A safety laser scanner of 0.67 kg hangs head down under the nose of an outdoor patrol robot, and needs a mount; 60 a year. The frame offers the front face of a 30 mm square cross tube, from 180 to 210 mm above the floor, with two M5 threads at 195 mm, 30 mm to each side of the middle. The scanner's base must lie at 135 mm, centred 30 mm behind that face. It takes four M5 screws from above, 70 mm apart across and 36 mm lengthwise. The scan has to be levelled from side to side when it is fitted. Allow five times the scanner's weight for bumps.

One bend does the job: a leg down the tube's face and a shelf under the tube. I use 3 mm 5052, laser-cut, bent on a 3 mm radius and anodised against spray. With a five-fold bump the scanner pulls 33 N at 30 mm from the leg, about 1 N m. On a 90 mm wide strip that is 7 MPa, so the sheet is there for stiffness.

The leg is 72 mm high and stops 3 mm below the tube's top edge, where the tube's corner rounds off. The shelf runs 10 mm past the rear screws. The two upper holes are 6.6 mm for M5 screws. Each leaves 0.8 mm of play to either side, which over their 60 mm spacing lets the bracket turn by 1.5° each way to level the scan. At the end of that play an M5 cap head, 8.5 mm wide, would bear on only 0.15 mm of sheet at one side, so each upper screw gets a large M5 washer, 15 mm wide and 1.2 mm thick, under its head. The washer still bears on over 3 mm there, and an M5 x 16 screw reaches 11.8 mm into the tube. The scanner's own holes are 5.5 mm.

The part in build123d (millimetres):

```python
"""Scanner bracket, where it sits on the robot: z is the height above the floor, -y points forward, and the tube's front face lies at y = -470."""

from build123d import *

SCANNER_Y = -440
SCANNER_TOP = 135
SCANNER_HOLES = (70, 36)
SCANNER_BRACKET_W = 90
TUBE = 30
TUBE_R = 3
RAIL_Z = 195
END_TUBE_Y = 455
END_SCREW_X = 30  # from the middle to each thread in the tube
THICK_SHEET = 3
CLEAR = {3: 3.4, 4: 4.5, 5: 5.5, 6: 6.6, 8: 9}
Y = Vector(0, 1, 0)
Z = Vector(0, 0, 1)
UP = (Align.CENTER, Align.CENTER, Align.MIN)
SIDES = (1, -1)


def at(origin, z=Z, x=None):
    """The place whose z axis points along z."""
    return Plane(origin, x_dir=x, z_dir=z).location


def grid_of(width, length):
    """The four corners of a centred hole pattern."""
    return [(i * width / 2, j * length / 2) for j in SIDES for i in SIDES]


def boss(places, d, length, mode=Mode.ADD):
    """A cylinder along z of each place."""
    with Locations(*places):
        Cylinder(d / 2, length, align=UP, mode=mode)


def drill(points, along, d, depth):
    boss([at(p, along) for p in points], d, depth, Mode.SUBTRACT)


def outline(points, radius=0):
    """A polygon with rounded corners, as a sketch on XY."""
    with BuildSketch() as sketch:
        with BuildLine():
            Polyline(*points, close=True)
        make_face()
        if radius:
            fillet(sketch.vertices(), radius)
    return sketch.sketch


def prism(sketch, plane, length, mode=Mode.ADD):
    extrude(plane * sketch, length, dir=plane.z_dir, mode=mode)


def strip(points, t, radius=None):
    """The section of a bent sheet: one face runs through the points, and the metal lies to their left."""
    radius = radius or t
    path = [Vector(p) for p in points]
    lefts = [Z.cross(b - a).normalized() for a, b in zip(path, path[1:])]
    pairs = list(zip([lefts[0], *lefts], [*lefts, lefts[-1]]))
    other = [p + (a + b) * (t / (1 + a.dot(b))) for p, (a, b) in zip(path, pairs)]
    with BuildSketch() as sketch:
        add(outline(path + other[::-1]))
        for p, q, (a, b) in list(zip(path, other, pairs))[1:-1]:
            inner, outer = (q, p) if a.cross(b).Z > 0 else (p, q)
            for corner, r in ((outer, radius + t), (inner, radius)):
                fillet(sketch.vertices().sort_by_distance(corner)[0], r)
    return sketch.sketch


END_FACE_Y, END_BRACKET_TOP = END_TUBE_Y + TUBE / 2, RAIL_Z + TUBE / 2 - TUBE_R
END_NUTS = [at((side * END_SCREW_X, -END_FACE_Y, RAIL_Z), -Y) for side in SIDES]
SCANNER_SCREWS = [(x, SCANNER_Y + y, SCANNER_TOP) for x, y in grid_of(*SCANNER_HOLES)]

face = -END_FACE_Y - THICK_SHEET
with BuildPart() as bracket:
    section = strip([(face, END_BRACKET_TOP), (face, SCANNER_TOP), (SCANNER_Y + SCANNER_HOLES[1] / 2 + 10, SCANNER_TOP)], THICK_SHEET)
    prism(section, Plane.YZ.offset(-SCANNER_BRACKET_W / 2), SCANNER_BRACKET_W)
    boss(END_NUTS, CLEAR[6], THICK_SHEET, Mode.SUBTRACT)  # wide, to level the scan; a large washer goes under each head
    drill(SCANNER_SCREWS, Z, CLEAR[5], THICK_SHEET)

result = bracket.part
```
